A robotic mower senses rain by the current between two metal contacts in a small open well on its shell. Each contact sits in a 2.92 mm hole through 7 mm of ASA, 11 mm from the other, with its upper end wetted by rain and its lower end joined to a thin wire inside. The voltage is low and there is no mechanical load beyond pressing it in; 100,000 contacts are needed a year.

Rain and a small current would corrode plated steel, so the contact is stainless 304. At 100,000 a year a headed pin is the natural form: it is cut from wire and upset, with almost no waste.

The shank is 2.8 mm across, 0.12 mm less than its hole, and is glued in. A press fit would be too tight: a shank of 3 mm stretches the ASA round the hole by 0.08 / 2.92 = 2.7%, and about 1% is what this plastic bears for years without cracking. A lighter press fit is no way out: 1% leaves 0.03 mm, and a moulded hole of this size varies by about 0.05 mm either way, so some pins would be loose and others still too tight. At 2.8 mm the shank stays clear of the hole at either limit, by 0.07 to 0.17 mm, and the pin is held and sealed by epoxy under its head and round its upper shank. It is 10 mm long. Seven lie in the plastic and three stand out below for the wire. A 0.3 mm lead at the tip starts it straight.

The head is 5 mm across and 1.8 mm high. It stops the pin at the right depth, covers the edge of the hole and gives a drop something to touch. Between the two heads 6 mm remain, which a film of rain bridges. The head's upper edge is bevelled so that water runs off it. The sensor as drawn still doesn't dry: the well has no outlet and holds 2.8 mm of water, 1 mm more than the heads' height, which signals rain until it has evaporated. Taller heads are no cure, as their sides would still stand in the water. The shell's designer is therefore asked, before the shell is made, to give the well a channel 10 mm wide from its floor to the shell's surface 20 mm farther forward, which lies 0.8 mm lower, with 3 mm of wall kept under it.

The model, in FreeCAD:

```python
"""Rain electrode."""

import FreeCAD as App
import Part
from FreeCAD import Vector

RAIN_PIN_D = 2.8  # clear of its 2.92 hole, in which epoxy holds it
RAIN_PIN_LENGTH = 10


def turned(profile):
    """A body of revolution about z from the corners (radius, z) of its section."""
    points = [Vector(r, 0, z) for r, z in profile]
    face = Part.Face(Part.makePolygon(points + points[:1]))
    return face.revolve(Vector(0, 0, 0), Vector(0, 0, 1), 360)


def rain_pin_section():
    r = RAIN_PIN_D / 2
    return [(0, -RAIN_PIN_LENGTH), (r - 0.3, -RAIN_PIN_LENGTH), (r, 0.5 - RAIN_PIN_LENGTH), (r, 0), (2.5, 0), (2.5, 1), (1.8, 1.8), (0, 1.8)]


pin = turned(rain_pin_section())

result = pin
Part.show(result)
```
